- Casing of a blowlamp burner: shelters the flame from wind, admits its air and joins the rear cap to the nozzle.
- Datum: its rear end, on the burner's axis.
- Rear cap and nozzle are cups with a 40.1 mm bore, brazed over the ends. They cover 0 to 5 mm and everything from 82 mm; the nozzle's cup bottoms at 87.3 mm.
- The fuel jet's tip is at 16.5 mm on the axis and must draw in air from the sides.
- A vaporising tube inside reaches 18 mm from the axis. Its 8 mm feed pipe comes up from below and runs forward to 47 mm, 15 mm off the axis. The casing is slid on from the front after these are brazed.
- At starting, a spirit flame below must reach the tube.
- Hot, and exposed to rain. 20,000 a year.

The cups set a 40 mm outside and an 87.3 mm length. With a 0.8 mm wall the inside radius is 19.2 mm, which clears the vaporising tube by 1.2 mm.

Underneath, a slot 16 mm wide runs from the rear end to 51 mm. It is open at the rear because the casing slides back over the feed pipe, and it is twice the pipe's width so that the starting flame passes on both sides.

Two side windows, 13 × 15 mm, lie from 14 to 29 mm. The jet's tip stands at their rear part, so the vapour draws air across their length. Further forward, eight keyhole slots add air round the flame. They end at 76 mm, 6 mm short of the nozzle's lap.

So many openings are cheapest in the flat. I pierce a C260 brass blank about 123 mm wide, roll it and weld the seam underneath, then polish. The narrowest slot is 4 mm, five times the sheet, so its punch is sturdy.

CAD program (CadQuery, mm):

```python
"""Shroud. Pierced flat and rolled; the seam lies underneath.

Z runs forward along the burner's axis and +X points down. The rear end, the brief's datum, is at z = -7.
"""

from math import radians, sqrt, tan
import cadquery as cq

PLAY = 0.1  # on the diameter of a soldered socket or a slip fit
SHROUD_D = 40
SHROUD_T = 0.8
CAPS_CORNER = 2.4
REAR_AT = -9
PRIMING_W = 16
PRIMING_AT = 36
WINDOW_AT, WINDOW_L, WINDOW_W, WINDOW_R = 14.5, 15, 13, 1.5
KEYHOLES, KEYHOLE_TURN, KEYHOLE_AT, KEYHOLE_D, KEYHOLE_L, KEYHOLE_W = 8, 30, 53, 7, 14, 4
NOZZLE_SHOULDER = 81.5
NOZZLE_SLOPE = 22
SHROUD_SEAT = sqrt(PLAY * (CAPS_CORNER - SHROUD_T))  # the shroud's ends bottom in the corners of rear cap and nozzle
SHROUD_AT = REAR_AT + CAPS_CORNER - SHROUD_SEAT
SHROUD_END = NOZZLE_SHOULDER - CAPS_CORNER * tan(radians(45 - NOZZLE_SLOPE / 2)) + SHROUD_SEAT

shroud = (
    cq.Workplane("XY", origin=(0, 0, SHROUD_AT))
    .circle(SHROUD_D / 2)
    .circle(SHROUD_D / 2 - SHROUD_T)
    .extrude(SHROUD_END - SHROUD_AT)
)

window = (
    cq.Workplane("XY", origin=(0, 0, WINDOW_AT))
    .box(WINDOW_W, 2 * SHROUD_D, WINDOW_L)
    .edges("|Y")
    .fillet(WINDOW_R)
)
shroud = shroud.cut(window)

priming = (
    cq.Workplane("YZ", origin=(0, 0, SHROUD_AT))
    .slot2D(2 * (PRIMING_AT - SHROUD_AT) + PRIMING_W, PRIMING_W, 90)
    .extrude(SHROUD_D)
)
shroud = shroud.cut(priming)

keyhole = (
    cq.Workplane("XZ")
    .center(0, KEYHOLE_AT)
    .circle(KEYHOLE_D / 2)
    .extrude(SHROUD_D)
    .center(0, KEYHOLE_L / 2)
    .slot2D(KEYHOLE_L + KEYHOLE_W, KEYHOLE_W, 90)
    .extrude(SHROUD_D)
)
for k in range(KEYHOLES):
    shroud = shroud.cut(keyhole.rotate((0, 0, 0), (0, 0, 1), 360 * k / KEYHOLES - KEYHOLE_TURN))

result = shroud
```
